This part joins a rover's wheel to its bearings and its motor. All positions run outward from the inner bearing's inner face.

- Bearings with 10 mm bores at 0 to 5 and 8.5 to 13.5 mm, a spacer between their inner rings.
- Inboard, a 7 mm motor pilot ends at −1.8 mm and a wall stands at −2.7 mm.
- A felt ring with an 11.6 mm bore at 13.5 to 15 mm; a fixed 12.6 mm bore round the shaft up to 16 mm.
- The wheel's inner face at 32.7 mm: 11.2 mm centre hole, four 3.4 mm holes on a 19 mm circle, 2.9 mm thick there.
- The drive comes along the axis from the motor and ends in a 6.35 mm hexagon, from 27.7 to 32.7 mm. It must have no backlash.

Loads: 0.8 N m, and 30 N on the wheel at 47.7 mm. The wheel must not pull off. Ten a year.

The drive passes through the middle, so the hub is a tube, turned from 6061. A 7.6 mm bore clears the hexagon's corners of 7.3 mm. The landing load lies 36.7 mm beyond the outer bearing's middle: 1.1 N m on a 10 mm journal with that bore is 17 MPa, so aluminium will do.

The inner rings are pressed on the journal against the 12 mm neck, which also runs in the felt. A circlip in a 9.6 mm groove at the inner end keeps the wheel on. Journal, shoulder and groove are cut in one chucking.

At the wheel is a 26 mm flange, 5 mm thick, with four M3 threads, and an 11 mm pilot that centres the wheel. It is 2.5 mm long, less than the 2.9 mm it enters. A broached 6.39 mm socket takes the hexagon, and a radial M3 set screw in the flange presses on one flat, which removes the last play.

The model, in FreeCAD:

```python
"""Hub, along z toward the wheel. z = 0 is its inner end, 2.3 mm inboard of the inner bearing's inner face."""

import math
import FreeCAD as App
import Part
from FreeCAD import Vector

M3 = 3
BEARING_BORE = 10
BEARING_W = 5
BEARING_GAP = 3.5
PAIR_L = 2 * BEARING_W + BEARING_GAP
JOURNAL_D = BEARING_BORE + 0.004
GROOVE_D = 9.6
GROOVE_W = 1.1
LEAD_IN = 0.3
DRIVE_AF, DRIVE_PLAY, HUB_BORE, SOCKET_DRILL_D = 6.35, 0.04, 7.6, 6.5
SOCKET_AF = DRIVE_AF + DRIVE_PLAY
SET_SCREW_ANGLE = 270
NECK_D, NECK_L, COLLAR_D, COLLAR_L, FLANGE_D, FLANGE_T = 12, 11.2, 15, 3, 26, 5
HUB_NOSE_D, HUB_NOSE_L, HUB_PILOT_D, HUB_PILOT_L = 9.9, 2.3, 11, 2.5
HUB_L = HUB_NOSE_L + PAIR_L + NECK_L + COLLAR_L + FLANGE_T
HUB_BORE_L = HUB_L - FLANGE_T - 1
BOLT_CIRCLE = 19
BOLTS = 4
BOLT_ANGLE = 45


def polar_points(radius, count, start=0):
    """Evenly spaced (x, y) points on a circle, from the start angle."""
    angles = [math.radians(start + i * 360 / count) for i in range(count)]
    return [(radius * math.cos(a), radius * math.sin(a)) for a in angles]


WHEEL_BOLTS = polar_points(BOLT_CIRCLE / 2, BOLTS, BOLT_ANGLE)


def turned(outline):
    """Half section of a turned piece from (radius, z) or (radius, z, chamfer) corners."""
    points = []
    for i, (r, z, *size) in enumerate(outline):
        corner = Vector(r, 0, z)
        if size:
            for neighbour in (outline[i - 1], outline[(i + 1) % len(outline)]):
                along = Vector(neighbour[0], 0, neighbour[1]) - corner
                points.append(corner + along * (size[0] / along.Length))
        else:
            points.append(corner)
    return Part.Face(Part.makePolygon(points + points[:1]))


def drill_point(radius):
    """How far the cone of a 140 degree drill runs ahead over that radius."""
    return radius / math.tan(math.radians(70))


def set_screw_place(radius):
    """A place on the set screw's axis, facing out of the hub."""
    turn = App.Placement(Vector(0, 0, 0), App.Rotation(Vector(0, 0, 1), SET_SCREW_ANGLE))
    return turn * App.Placement(Vector(radius, 0, HUB_L - FLANGE_T / 2), App.Rotation(Vector(0, 1, 0), 90))


groove, shoulder, flange, top = HUB_NOSE_L - GROOVE_W, HUB_NOSE_L + PAIR_L, HUB_L - FLANGE_T, HUB_L + HUB_PILOT_L
hub = turned([
    (HUB_BORE / 2, 0, LEAD_IN), (HUB_NOSE_D / 2, 0, LEAD_IN), (HUB_NOSE_D / 2, groove), (GROOVE_D / 2, groove), (GROOVE_D / 2, HUB_NOSE_L), (JOURNAL_D / 2, HUB_NOSE_L),
    (JOURNAL_D / 2, shoulder), (NECK_D / 2, shoulder, 0.2), (NECK_D / 2, flange - COLLAR_L), (COLLAR_D / 2, flange - COLLAR_L, LEAD_IN), (COLLAR_D / 2, flange),
    (FLANGE_D / 2, flange, LEAD_IN), (FLANGE_D / 2, HUB_L, LEAD_IN), (HUB_PILOT_D / 2, HUB_L), (HUB_PILOT_D / 2, top, LEAD_IN),
    (SOCKET_DRILL_D / 2, top), (SOCKET_DRILL_D / 2, HUB_BORE_L + drill_point((HUB_BORE - SOCKET_DRILL_D) / 2)), (HUB_BORE / 2, HUB_BORE_L),
]).revolve(Vector(0, 0, 0), Vector(0, 0, 1), 360)

corners = [Vector(x, y, 0) for x, y in polar_points(SOCKET_AF / 2 / math.cos(math.radians(30)), 6)]
socket = Part.Face(Part.makePolygon(corners + corners[:1])).extrude(Vector(0, 0, top))
hub = hub.cut(socket)

set_screw = Part.makeCylinder(M3 / 2, FLANGE_D).transformed(set_screw_place(0).toMatrix())
hub = hub.cut(set_screw)

for x, y in WHEEL_BOLTS:
    hub = hub.cut(Part.makeCylinder(M3 / 2, FLANGE_T, Vector(x, y, flange)))

result = hub
Part.show(result)
```
